Where a 6 mm signal lead leaves the top of a servo motor's cover, a clamp must press a rubber grommet onto it, so that splashes stay out and a tug does not reach the plug inside. From the cover's flat pad, 29.5 mm wide, the free grommet stands 6.5 mm high and narrows from 9.4 to 8.2 mm across, and the pad has two M3 threads, 5.2 mm deep, 10 mm to each side of the lead. The clamp may stand 10 mm above the pad and reach 6 mm from the lead along the motor, just short of the nut on the power lead's gland, and 20,000 are needed a year.

Tightening the clamp should squeeze the rubber by itself, so its hole is a cone, 8.8 mm at the pad and 7.6 mm at the top. That is 0.3 mm a side tighter than the free grommet all the way up, and the block comes to rest flat on the pad, so the squeeze does not depend on the screwdriver.

It is 11 x 29 mm and 6.5 mm high, as high as the grommet. At the pad 1.1 mm of metal remains beside the cone, which is thin but fills well in die-cast A380.

The cone and the screw holes open toward the pad and the counterbores toward the top, so every hole leaves the die straight and nothing is machined; the piece is only tumbled and painted. The counterbores are 2.8 mm deep and sink the M3 pan heads. An 8 mm screw then enters the cover by 4.3 mm.

CAD program (build123d, mm):

```python
"""Lead clamp."""

from build123d import *

M3_CLEAR = 3.4
GROMMET_D = 8.8
CLAMP = (11, 29, 6.5)
CLAMP_R = 4
CLAMP_PITCH = 20
CLAMP_COUNTERBORE = (6, 2.8)
CLAMP_MOUTH = 7.6  # top of the cone that takes the grommet
ON_FLOOR = (Align.CENTER, Align.CENTER, Align.MIN)

long, wide, high = CLAMP
sink, deep = CLAMP_COUNTERBORE
with BuildPart() as clamp:
    with BuildSketch():
        RectangleRounded(long, wide, CLAMP_R)
    extrude(amount=high, taper=2)
    fillet(clamp.faces().sort_by(Axis.Z)[-1].edges(), 0.8)
    Cone(GROMMET_D / 2, CLAMP_MOUTH / 2, high, align=ON_FLOOR, mode=Mode.SUBTRACT)  # squeezes the grommet
    with GridLocations(0, CLAMP_PITCH, 1, 2):
        Cone(M3_CLEAR / 2 + 0.3, M3_CLEAR / 2, high - deep, align=ON_FLOOR, mode=Mode.SUBTRACT)
        with Locations((0, 0, high - deep)):
            Cone(sink / 2 - 0.1, sink / 2 + 0.1, deep, align=ON_FLOOR, mode=Mode.SUBTRACT)

result = clamp.part
```
